We need a stiffener for the underside of a machine deck. The deck is a 12 mm aluminium plate that spans 596 mm between two side walls and carries precision rails. Each stiffener serves a strip of deck about 260 mm wide. Take 200 N at mid-span, and keep the sag under 0.3 mm; the bare deck sags 0.34 mm.

Measured from the middle of the span, the deck has four blind M4 threads, 7.5 mm deep, at 110 and 270 mm to each side, all on one line. The screws come from below.

Wiring and relays sit underneath, so stay within 15 mm of that line on each side and within 25 mm of the deck. The part drops in between the walls after they are up. Dry, indoor, slightly warm. 200 a year.

The deck strip alone has I = 260 x 12³ / 12 = 37,400 mm⁴. A 20 x 20 mm bar adds 13,300 mm⁴, even if it only bends alongside the deck. The sag falls to 0.34 x 37,400 / 50,700 = 0.25 mm, and friction under the screws improves on that.

I use 6061 aluminium like the deck, so that the warm console does not bow the pair. The bar is milled in two set-ups, which gives a flat face against the deck.

It is 590 mm long, which leaves 3 mm at each wall. Four 4.5 mm holes match the deck's threads. Their 8 mm counterbores are 6 mm deep, so the heads stay inside the bar and 14 mm of metal lies under them. An M4 x 20 screw then enters the deck by 6 mm and does not reach the bottom of the thread.

CAD program (CadQuery, mm):

```python
"""Deck rib."""

import cadquery as cq

CLEAR = {3: 3.4, 4: 4.5, 5: 5.5, 6: 6.6, 8: 9, 10: 11}
COUNTERBORE = {3: 6.5, 4: 8, 5: 9.5, 6: 11}
HALF = 310
WALL_T = 12
RIB_SCREW_X = (-270, -110, 110, 270)
RIB_H = 20

result = (
    cq.Workplane("XY", origin=(0, 0, -RIB_H))
    .box(2 * (HALF - WALL_T - 3), 20, RIB_H, centered=(True, True, False))
    .faces("<Z")
    .workplane(origin=(0, 0, -RIB_H))
    .pushPoints([(x, 0) for x in RIB_SCREW_X])
    .cboreHole(CLEAR[4], COUNTERBORE[4], 6)
)
```
